- Carries the motors and reducers of a robot's base axis (vertical) and shoulder axis (level), and turns with the arm.
- Datum: base axis, and the lower reducer's mounting face (z = 0).
- Lower reducer: flange 145 mm, pilot 124, twelve M6 on 135. Its motor's face is at z = 64.
- Shoulder axis: along y, at x = -90, z = 136. Reducer face at y = 88: flange 159, pilot 136, sixteen M6 on 148. Motor face at y = 9.
- Both motors: 80 mm frame, pilot 70, four M5 on 90, shaft seal 45 x 7.
- Base stop: fixed pads at x = 85, y = ±13, z = -22, met 2° past ±160°.
- Shoulder stops: pairs of M4-mounted buffers, 31 mm long, 19 mm apart at radius 99 and y = 96.5. They meet the arm's 42 mm lug 2° past 140° forward and 90° back.
- 6 mm zero pins: one vertical at y = 96; one along y at x = -26, z = 68.
- Cable: bracket on two M5, 20 mm apart, at x = 118, z = -2; clip on one M6 in the wall's rear flank, at x = 43, y = 76, z = 42.
- Loads: 412 and 800 N m; 26 kN on a shoulder stop in a crash.
- 300 a year.

Two drives at right angles, with both sets of stops, make this a job for one casting: joined plates would have to be aligned each time. I use A356, sand cast with the wall on top over a core that forms the wall's front, and milled from five sides.

A disc of 186 mm covers the lower reducer. From it rises a wall 162 mm wide and 36 mm thick, whose round top follows the shoulder reducer. The wall stands to one side of the base axis, so its front flank runs down onto the disc in a gusset 9 mm thick. Two 10 mm ribs support the shoulder motor's block.

Each motor sits on a block 84 mm square, bored in line with its reducer, with the shaft seal between them to keep the grease in. Small side holes reach the set screws on the shafts.

A lug under the disc has flanks angled to lie flat on the base pads. Two abutments on the wall carry the shoulder's buffers, on seats milled parallel to the flank of the arm's lug at contact.

The eye bolt on top of the wall only steadies the sling. It is an M8 at y = 63, on a spot face of 22 mm, 1.5 mm deep. Its 20 mm collar lies wholly on the wall, and the thread, 16 mm deep below the spot face, takes its 13 mm shank. An M10 straight on the round top, at y = 62, has no flat seat: the top falls away by 1 mm at the sides of its 25 mm collar, the collar hangs 2.5 mm over the wall's front edge, and a side pull bends the shank.

The model, in FreeCAD:

```python
"""Turret. The origin is on the base axis at the floor, 404 mm below the lower reducer's mounting face."""

import math
import FreeCAD as App
import Part
from FreeCAD import Vector

SHOULDER_OUT, SHOULDER_HEIGHT = 90, 540      # axis 2, ahead of axis 1 and above the floor
LIMITS = ((-160, 160), (-140, 90), (-66, 231), (-50, 230), (-335, 335), (-360, 360))      # axis 4 turns 140 each way from 90
STOCK = 3        # machining allowance on castings
DRAFT = 1.1      # degrees, on castings
LEAD = 0.5       # lead-in chamfer of seats and spigots, and the break of cut edges that a hand meets
PITCH = {3: 0.5, 4: 0.7, 5: 0.8, 6: 1, 8: 1.25, 10: 1.5, 22: 1, 32: 1.5}   # M22 and M32 are not used here
X, Y, Z = Vector(1, 0, 0), Vector(0, 1, 0), Vector(0, 0, 1)


class Holes:
    def __init__(self, face, points, kind, d, depth, through=False, sink=None):
        self.face, self.points, self.kind = face, points, kind
        self.d, self.depth, self.through, self.sink = d, depth, through, sink


class Seat:
    def __init__(self, face, d, above, steps):
        self.face, self.d, self.above, self.steps = face, d, above, steps


def frame(origin, x_dir, z_dir):
    return App.Placement(origin, App.Rotation(x_dir, z_dir.cross(x_dir), z_dir, "ZXY"))


def facing(normal, x=0, y=0, z=0):
    """A face that looks along normal. Its own x is the piece's x, or y on faces that look along x."""
    return frame(Vector(x, y, z), Y if abs(normal.x) > 0.99 else X if abs(normal.x) < 0.01 else Z.cross(normal), normal)


def polar(r, angle):
    return r * math.cos(math.radians(angle)), r * math.sin(math.radians(angle))


def circle(d, count, start=0):
    return [polar(d / 2, start + 360 * k / count) for k in range(count)]


def grid(w, h):
    return [(w / 2, h / 2), (-w / 2, h / 2), (-w / 2, -h / 2), (w / 2, -h / 2)]


def pair(w):
    return [(-w / 2, 0), (w / 2, 0)]


ONE = [(0, 0)]


class Motor:
    def __init__(self, pilot, bolts):
        self.pilot, self.bolts = pilot, bolts


class Reducer:
    def __init__(self, flange_d, pilot_d, pilot, bolts):
        self.flange_d, self.pilot_d, self.pilot, self.bolts = flange_d, pilot_d, pilot, bolts


MOTOR_1000 = Motor(70, circle(90, 4, 45))
CYCLO_20 = Reducer(145, 124, 16, circle(135, 12, 15))
CYCLO_42 = Reducer(159, 136, 16, circle(148, 16, 11.25))
CYCLO = {1: CYCLO_20, 2: CYCLO_42}
SEAL_D = 45
SEAL_WIDTH = 7
SEAL_DEPTH = 31
GRUB = 15                # set screws of the large hubs, from the motor's face
OVERRUN, PAD_D, PAD_THICK = 2, 15, 5                     # degrees from each limit to its stop
CRUSH_SHORT = 26
STOP_REACH, STOP_CUTTER = CRUSH_SHORT + PAD_THICK, 20    # length of a shoulder buffer, which is a crush tube with its pad; the cutter that mills the seats
LARGE_GAUGE_D = 6


def turned(points, angle, x=0, y=0):
    """An outline turned about its origin, and then shifted."""
    moved = App.Placement(Vector(x, y, 0), App.Rotation(Z, angle))
    return [(*tuple(moved.multVec(Vector(u, v, 0)))[:2], *corner) for u, v, *corner in points]


def crush_holes(face, points=ONE):
    return Holes(face, points, "tap", 4, 7.2)


def stop_seat(centre, angle, side, clear, r):
    """The seat of the crush tubes for a lug that turns about y through centre, and ends at angle from +z toward +x. The seat's own x points outward."""
    out = App.Rotation(Y, angle).multVec(Z)
    ahead = Y.cross(out) * side
    return frame(Vector(*centre) + out * r + ahead * (clear + STOP_REACH), out, -ahead)


def seat_pass(seat, inward, floor):
    """The two ends of the cutter's way along such a seat, with its tip at y = floor."""
    return [Vector(p.x, floor, p.z) for p in (seat.multVec(Vector(along, 0, STOP_CUTTER / 2)) for along in (32, -inward))]


BRACKET_WIDTH = 44
REDUCER_1_Z = 404
STOP_BLOCK = (34, 62, 34)
STOP_TONGUE = 16
ZERO_Y = 96
STOP_BRACKET = Holes(facing(X, STOP_BLOCK[0] / 2, 0, 9), pair(20), "tap", 5, 8.5)
DISC_D, DISC_UNDER, DISC_TOP, CROWN_D, CROWN_TOP = 186, 392, 414, 148, 435
BLOCK, BLOCK_R, MOTOR_1_Z, MOTOR_2_Y = 84, 6, 468, 9
WALL_R, WALL_FRONT, REDUCER_2_Y, WALL_BOSS_D, WALL_BOSS_Y = 81, 52, 88, 122, 42
WALL_FOOT = [(-122, 407, 8), (-60, 394), (56, 394), (56, 420)]
WALL_TOUCH = [math.degrees(math.atan2(z - SHOULDER_HEIGHT, x + SHOULDER_OUT) + side * math.acos(WALL_R / math.hypot(x + SHOULDER_OUT, z - SHOULDER_HEIGHT))) % 360
              for (x, z, *_), side in ((WALL_FOOT[-1], 1), (WALL_FOOT[0], -1))]
WALL_FLANK = (App.Placement(Vector(-SHOULDER_OUT, WALL_FRONT, SHOULDER_HEIGHT), App.Rotation(Y, 90 - WALL_TOUCH[0]))
              * App.Placement(Vector(0, 0, WALL_R), App.Rotation(X, -DRAFT)))
BRACKET_PAD_X, BRACKET_PAD_Z = 118, (DISC_UNDER + 2, DISC_TOP - 1)
GUSSET, GUSSET_SWEEP = 9, [(WALL_FRONT, 515), (44, 455, 70), (12, 420, 40), (0, 413)]      # its thickness, and its edge in y and z
LUG_1_Z, LUG_1_ROOT, LUG_1_ANGLE = 374, 68, math.radians(180 - LIMITS[0][1] - OVERRUN)
LUG_1 = [(-u, side * (u * math.sin(LUG_1_ANGLE) - STOP_TONGUE / 2 - PAD_THICK) / math.cos(LUG_1_ANGLE))
         for u, side in ((LUG_1_ROOT, 1), (DISC_D / 2 - 1.5, 1), (DISC_D / 2 - 1.5, -1), (LUG_1_ROOT, -1))]
LUG_2_WIDTH = 42
LUG_2_SPAN = (82, 118)
ABUTMENT = 30
ABUTMENT_Y = 104
STOP_2_R, STOP_2_PITCH = 99, 19
STOPS_2 = [(limit + side * OVERRUN, side) for side, limit in zip((-1, 1), LIMITS[1])]
ABUTMENTS = [turned([(side * (LUG_2_WIDTH / 2 + STOP_REACH + u), v, 3) for u, v in ((-STOCK, inner), (ABUTMENT, inner), (ABUTMENT, LUG_2_SPAN[1] - 4), (-STOCK, LUG_2_SPAN[1] + 2))][::side],
                    -angle, -SHOULDER_OUT, SHOULDER_HEIGHT) for (angle, side), inner in zip(STOPS_2, (78, 56))]
TURRET_TUBES = [crush_holes(stop_seat((-SHOULDER_OUT, ABUTMENT_Y - PAD_D / 2, SHOULDER_HEIGHT), *stop, LUG_2_WIDTH / 2, STOP_2_R), pair(STOP_2_PITCH)) for stop in STOPS_2]
TURRET_PASSES = [seat_pass(holes.face, 26, REDUCER_2_Y + 0.3) for holes in TURRET_TUBES]
ZERO_1_EAR, ZERO_1_Z, ZERO_2_AT = (20, 13), 394, (64, -68)
TURRET_ZEROS = [Holes(facing(-Z, 0, ZERO_Y, ZERO_1_Z), ONE, "ream", LARGE_GAUGE_D, ZERO_1_EAR[1], True),
                Holes(facing(Y, ZERO_2_AT[0] - SHOULDER_OUT, ABUTMENT_Y, ZERO_2_AT[1] + SHOULDER_HEIGHT), ONE, "ream", LARGE_GAUGE_D, 10)]
MOTOR_STEPS = [(MOTOR_1000.pilot, 4, True), (SEAL_D + 3, SEAL_DEPTH - SEAL_WIDTH - 1, False), (SEAL_D, SEAL_DEPTH, True)]
GREASE_ROOM, GREASE_DEPTH, GREASE_PORTS = 114, 22, 106       # on its motor side each cycloidal reducer has a port and a vent, this far apart
CYCLO_STEPS = {k: [(r.pilot_d, r.pilot + 1, True), (GREASE_ROOM, GREASE_DEPTH, False)] for k, r in CYCLO.items()}
SKIRT = REDUCER_1_Z - LUG_1_Z
TURRET_SEATS = [
    Seat(facing(-Z, z=LUG_1_Z), 0, 0, [(CYCLO_20.flange_d + 2, SKIRT, False), *[(d, h + SKIRT, fit) for d, h, fit in CYCLO_STEPS[1]]]),
    Seat(facing(Z, z=MOTOR_1_Z), 0, STOCK, [*MOTOR_STEPS, (38, 44, False)]),
    Seat(facing(Y, -SHOULDER_OUT, REDUCER_2_Y, SHOULDER_HEIGHT), 2 * WALL_R + 2, ABUTMENT_Y - REDUCER_2_Y, CYCLO_STEPS[2]),
    Seat(facing(-Y, -SHOULDER_OUT, MOTOR_2_Y, SHOULDER_HEIGHT), 0, STOCK, [*MOTOR_STEPS, (38, 59, False)])]
TURRET_CASE_1 = Holes(facing(-Z, z=REDUCER_1_Z), CYCLO_20.bolts, "tap", 6, 12)
TURRET_CASE_2 = Holes(TURRET_SEATS[2].face, CYCLO_42.bolts, "tap", 6, 18)
TURRET_MOTOR_1 = Holes(TURRET_SEATS[1].face, MOTOR_1000.bolts, "tap", 5, 12)
TURRET_MOTOR_2 = Holes(TURRET_SEATS[3].face, MOTOR_1000.bolts, "tap", 5, 12)
TURRET_RIM = [Holes(facing(Vector(*polar(1, angle), 0), *polar(DISC_D / 2, angle), 400), ONE, "tap", 5, 9) for angle in range(255, 290, 10)]      # for the user's hose clips
TURRET_MARK = (18, 4, 2, 421)                    # slot in the crown: length, width, depth, height
ACCESS_MOUTH = (16, 10, 3, MOTOR_1_Z - GRUB - 3)   # the upright mouth of the access hole of motor 1, likewise
TURRET_PAD = Holes(facing(X, BRACKET_PAD_X, 0, 402), STOP_BRACKET.points, "tap", 5, 8.5)
TURRET_CLIP = Holes(WALL_FLANK, [(142, 24)], "tap", 6, 10)
TURRET_GREASE_1 = Holes(facing(Z, z=CROWN_TOP), pair(GREASE_PORTS), "tap", 6, 9, True)
TURRET_GREASE_2 = Holes(facing(-Y, -SHOULDER_OUT, WALL_BOSS_Y, SHOULDER_HEIGHT), circle(GREASE_PORTS, 2, 98), "tap", 6, 8)
TURRET_GREASE_WAYS = Holes(TURRET_GREASE_2.face, TURRET_GREASE_2.points, "drill", 5, REDUCER_2_Y - WALL_BOSS_Y - GREASE_DEPTH, True)
TURRET_EYE = Holes(facing(Z, -SHOULDER_OUT, 63, SHOULDER_HEIGHT + WALL_R), ONE, "tap", 8, 17.5, False, (22, 1.5))    # for a DIN 580 M8 eye bolt that steadies the sling, its collar on the spot face; the robot hangs from its elbow
TURRET_ACCESS = [Holes(facing(-Y, 0, -BLOCK / 2, MOTOR_1_Z - GRUB), ONE, "drill", 8, 19, True),
                 Holes(facing(-X, -SHOULDER_OUT - BLOCK / 2, MOTOR_2_Y + GRUB, SHOULDER_HEIGHT), ONE, "drill", 6, 19, True)]
TURRET_OPEN = [*TURRET_RIM, TURRET_ACCESS[1]]      # holes that stay open to the hand, and are countersunk
TURRET_HOLES = [TURRET_CASE_1, TURRET_CASE_2, TURRET_MOTOR_1, TURRET_MOTOR_2, *TURRET_RIM, TURRET_PAD, TURRET_CLIP,
                TURRET_GREASE_1, TURRET_GREASE_2, TURRET_GREASE_WAYS, TURRET_EYE, *TURRET_ACCESS, *TURRET_TUBES, *TURRET_ZEROS]


def outline(points, plane, height=0):
    """A closed wire through corners (x, y) or (x, y, radius), at a height above its plane."""
    corners = [(plane.multVec(Vector(x, y, height)), *r) for x, y, *r in points]
    path = []
    for (before, *_), (at, *r), (after, *_) in zip(corners[-1:] + corners[:-1], corners, corners[1:] + corners[:1]):
        if not r:
            path.append((at,))
            continue
        back, on = (before - at).normalize(), (after - at).normalize()
        half = back.getAngle(on) / 2
        leg = r[0] / math.tan(half)
        path.append((at + back * leg, at + (back + on).normalize() * (r[0] / math.sin(half) - r[0]), at + on * leg))
    edges = []
    for before, here in zip(path[-1:] + path[:-1], path):
        if (here[0] - before[-1]).Length > 1e-6:
            edges.append(Part.LineSegment(before[-1], here[0]).toShape())
        if len(here) == 3:
            edges.append(Part.Arc(*here).toShape())
    return Part.Wire(edges)


def inset(points, by):
    """A convex outline with its sides moved inward."""
    moved = []
    for before, here, after in zip(points[-1:] + points[:-1], points, points[1:] + points[:1]):
        at = Vector(here[0], here[1], 0)
        back, on = (Vector(before[0], before[1], 0) - at).normalize(), (Vector(after[0], after[1], 0) - at).normalize()
        at = at + (back + on).normalize() * (by / math.sin(back.getAngle(on) / 2))
        moved.append((at.x, at.y, *[r - by for r in here[2:] if r > by]))
    return moved


def rectangle(w, h, r=0, x=0, y=0):
    return [(x + u, y + v, r) if r else (x + u, y + v) for u, v in grid(w, h)]


def slab(points, plane, start, end):
    """Extrudes an outline between two heights above its plane."""
    return Part.Face(outline(points, plane, start)).extrude(plane.Rotation.multVec(Z) * (end - start))


def drafted(points, plane, start, end):
    """Extrudes an outline from one height to another, narrowing by the draft."""
    narrowed = inset(points, abs(end - start) * math.tan(math.radians(DRAFT)))
    return Part.makeLoft([outline(points, plane, start), outline(narrowed, plane, end)], True, True)


def spin(points, plane):
    """Revolves (radius, height) about the plane's normal."""
    upright = plane * App.Placement(Vector(0, 0, 0), App.Rotation(X, 90))
    return Part.Face(outline(points, upright)).revolve(plane.Base, plane.Rotation.multVec(Z), 360)


def spots(holes, lift=0):
    """The place of each hole's mouth, lifted along the face's normal."""
    return [holes.face * App.Placement(Vector(u, v, lift), App.Rotation()) for u, v in holes.points]


def drill_size(holes):
    """The drill's diameter, and the depth of its full diameter."""
    if holes.kind == "tap":
        return holes.d - PITCH[holes.d], holes.depth + 2 * PITCH[holes.d]
    return (round(holes.d - 0.2, 1), holes.depth + 0.6) if holes.kind == "ream" else (holes.d, holes.depth)


def drill(shape, *patterns):
    """Cuts patterns of holes; blind ones end in the drill's point."""
    cutters = []
    for holes in patterns:
        r, (core, deep) = holes.d / 2, drill_size(holes)
        wall = [(holes.sink[0] / 2, 0.5), (holes.sink[0] / 2, -holes.sink[1]), (r, -holes.sink[1])] if holes.sink else [(r, 0.5)]
        depth = holes.depth + 0.5 * holes.through
        end = [(0, -depth)] if holes.through else [(core / 2, -depth), (core / 2, -deep), (0, -deep - core / 2 * math.tan(math.radians(20)))]
        cutters += [spin([(0, 0.5), *wall, (r, -depth), *end], at) for at in spots(holes)]
    return shape.cut(cutters)


def bore(shape, *seats):
    """Faces each end and cuts its stepped bores; the fits get a lead-in."""
    for seat in seats:
        points, level = [(0, seat.above + 1)], 0
        points += [(seat.d / 2, seat.above + 1), (seat.d / 2, 0)] if seat.d else [(seat.steps[0][0] / 2 + LEAD, seat.above + 1)]
        for d, depth, fit in seat.steps:
            points += [(d / 2 + LEAD, level), (d / 2, level - LEAD)] if fit else [(d / 2, level)]
            level = -depth
            points.append((d / 2, level))
        shape = shape.cut(spin([*points, (0, level)], seat.face))
    return shape


def rims(shape, plane):
    """The outer edges of the faces that lie in a plane."""
    local = plane.inverse()
    faces = [face for face in shape.Faces if all(abs(local.multVec(v.Point).z) < 0.01 for v in face.Vertexes)]
    return [edge for face in faces for edge in face.OuterWire.Edges]


def break_mouth(shape, d, *places):
    """Chamfers the mouths of bores that are no fits."""
    for at in places:
        shape = shape.cut(spin([(0, LEAD), (d / 2 + 2 * LEAD, LEAD), (d / 2 - LEAD, -2 * LEAD), (0, -2 * LEAD)], at))
    return shape


def slot(length, width, plane, height):
    """A slot's cutter, which lies along the plane's x and rises from the plane."""
    r, a = width / 2, (length - width) / 2
    p = [plane.multVec(Vector(x, y, 0)) for x, y in ((-a, -r), (a, -r), (a + r, 0), (a, r), (-a, r), (-a - r, 0))]
    edges = [Part.LineSegment(p[0], p[1]), Part.Arc(p[1], p[2], p[3]), Part.LineSegment(p[3], p[4]), Part.Arc(p[4], p[5], p[0])]
    return Part.Face(Part.Wire([edge.toShape() for edge in edges])).extrude(plane.Rotation.multVec(Z) * height)


SIDE = facing(-Y)        # outlines in x and z; heights above it run toward -y


def mill_seats(shape, passes, way):
    """Cuts the seats of the crush tubes; the cutter comes from way."""
    for a, b in passes:
        shape = shape.cut(slot((b - a).Length + STOP_CUTTER, STOP_CUTTER, frame((a + b) * 0.5, b - a, way), STOP_CUTTER))
    return shape


def wall_outline():
    """The turret's wall: the circle round axis 2 and its tangents down to the disc."""
    half = (WALL_TOUCH[1] - WALL_TOUCH[0]) / 2
    x, z = polar(WALL_R / math.cos(math.radians(half)), WALL_TOUCH[0] + half)      # where the tangents meet, far above
    return [*WALL_FOOT, (x - SHOULDER_OUT, z + SHOULDER_HEIGHT, WALL_R)]


def turret_casting():
    centre = Vector(-SHOULDER_OUT, 0, SHOULDER_HEIGHT)
    axis_2 = facing(Y, -SHOULDER_OUT, 0, SHOULDER_HEIGHT)
    # the seams of the turned bodies lie inside the wall, an abutment and a rib
    disc = spin([(0, DISC_UNDER - 1), (DISC_D / 2, DISC_UNDER - 1), (DISC_D / 2, DISC_TOP - 1, 8), (CROWN_D / 2, DISC_TOP + 1, 4),
                 (CROWN_D / 2, CROWN_TOP - 1.3, 8), (0, CROWN_TOP + 2.6)], frame(Vector(0, 0, 0), Y, Z))
    back, under, slope = REDUCER_2_Y - 1, DISC_UNDER - 0.5, math.tan(math.radians(DRAFT))
    disc = disc.common(slab([(0, under), (back, under + back * slope), (back, CROWN_TOP + 10), (-DISC_D, CROWN_TOP + 10), (-DISC_D, under + DISC_D * slope)],
                            facing(X), -DISC_D, DISC_D))
    bodies = [slab(LUG_1, facing(Z), LUG_1_Z, DISC_UNDER + 2),
              slab(rectangle(BLOCK, BLOCK, BLOCK_R), facing(Z), CROWN_TOP - 2, MOTOR_1_Z)]
    wall = drafted(wall_outline(), SIDE, -WALL_FRONT, 1 - REDUCER_2_Y)
    bodies.append(wall.makeFillet(3, rims(wall, facing(Y, y=WALL_FRONT))))
    bodies.append(spin([(0, REDUCER_2_Y - 1), (WALL_R - 1, REDUCER_2_Y - 1), (WALL_R - 1.1, REDUCER_2_Y + STOCK), (0, REDUCER_2_Y + STOCK)],
                       frame(centre, Vector(1, 0, -0.95), Y)))
    bodies.append(drafted(ABUTMENTS[0], SIDE, -WALL_FRONT - 3, -ABUTMENT_Y).common(drafted(wall_outline(), SIDE, -WALL_FRONT, -ABUTMENT_Y)))
    bodies.append(drafted(ABUTMENTS[1], SIDE, -WALL_FRONT - 3, -ABUTMENT_Y))
    # the wall's front flank runs out in a gusset onto the disc
    rim = inset(wall_outline(), 0.3)
    gusset = slab(rim, SIDE, -WALL_FRONT - 4, WALL_FRONT - 4).cut(slab(inset(rim, GUSSET), SIDE, -WALL_FRONT - 4, WALL_FRONT - 4))
    bodies.append(gusset.common(slab([(WALL_FRONT + 5, DISC_UNDER), (WALL_FRONT + 5, 530), *GUSSET_SWEEP, (GUSSET_SWEEP[-1][0], DISC_UNDER)],
                                     facing(X), -2 * SHOULDER_OUT, -60)))
    bodies.append(spin([(0, WALL_BOSS_Y), (WALL_BOSS_D / 2, WALL_BOSS_Y, 5), (WALL_BOSS_D / 2 + 1, WALL_FRONT), (0, WALL_FRONT)],
                       frame(centre, Vector(-10, 0, -60), Y)))
    bodies.append(slab(rectangle(BLOCK, BLOCK, BLOCK_R), axis_2, MOTOR_2_Y, WALL_FRONT))
    for x, foot in ((-100, 425), (-66, DISC_TOP - 8)):          # two ribs under motor 2
        bodies.append(slab([(WALL_FRONT + 5, foot), (30, foot + 18 * (x < -90), 4), (30, SHOULDER_HEIGHT - 38), (WALL_FRONT + 5, SHOULDER_HEIGHT - 38)],
                           facing(X), x - 5, x + 5))
    bodies.append(slab(rectangle(40, BRACKET_WIDTH, x=BRACKET_PAD_X - 20), facing(Z), *BRACKET_PAD_Z))
    bodies.append(drafted(rectangle(ZERO_1_EAR[0], ZERO_1_EAR[1] + 0.4, 3, 0, ZERO_1_Z + ZERO_1_EAR[1] / 2), SIDE, 8 - REDUCER_2_Y, -ABUTMENT_Y))
    casting = disc
    for body in bodies:
        casting = casting.fuse(body).removeSplitter()
    return casting


part = turret_casting()
part = part.makeChamfer(LEAD, rims(part, TURRET_MOTOR_2.face) + rims(part, TURRET_PAD.face))
part = bore(part, *TURRET_SEATS)
part = drill(part, *TURRET_HOLES).removeSplitter()
length, width, depth, height = TURRET_MARK
part = part.cut(slot(length, width, facing(-Y, 0, depth - CROWN_D / 2, height), depth + 1))
length, width, depth, height = ACCESS_MOUTH
part = part.cut(slot(length, width, frame(Vector(0, depth - BLOCK / 2, height), Z, -Y), depth + 1))
mouth = [edge for edge in part.Edges if all(abs(v.Y + BLOCK / 2) < 0.01 and abs(v.X) < width for v in edge.Vertexes)]
part = part.makeChamfer(LEAD, mouth)
part = break_mouth(part, TURRET_EYE.d, *spots(TURRET_EYE, -TURRET_EYE.sink[1]))
for holes in TURRET_OPEN:
    part = break_mouth(part, holes.d, *spots(holes))
part = mill_seats(part, TURRET_PASSES, Y)

result = part.removeSplitter()
Part.show(result)
```
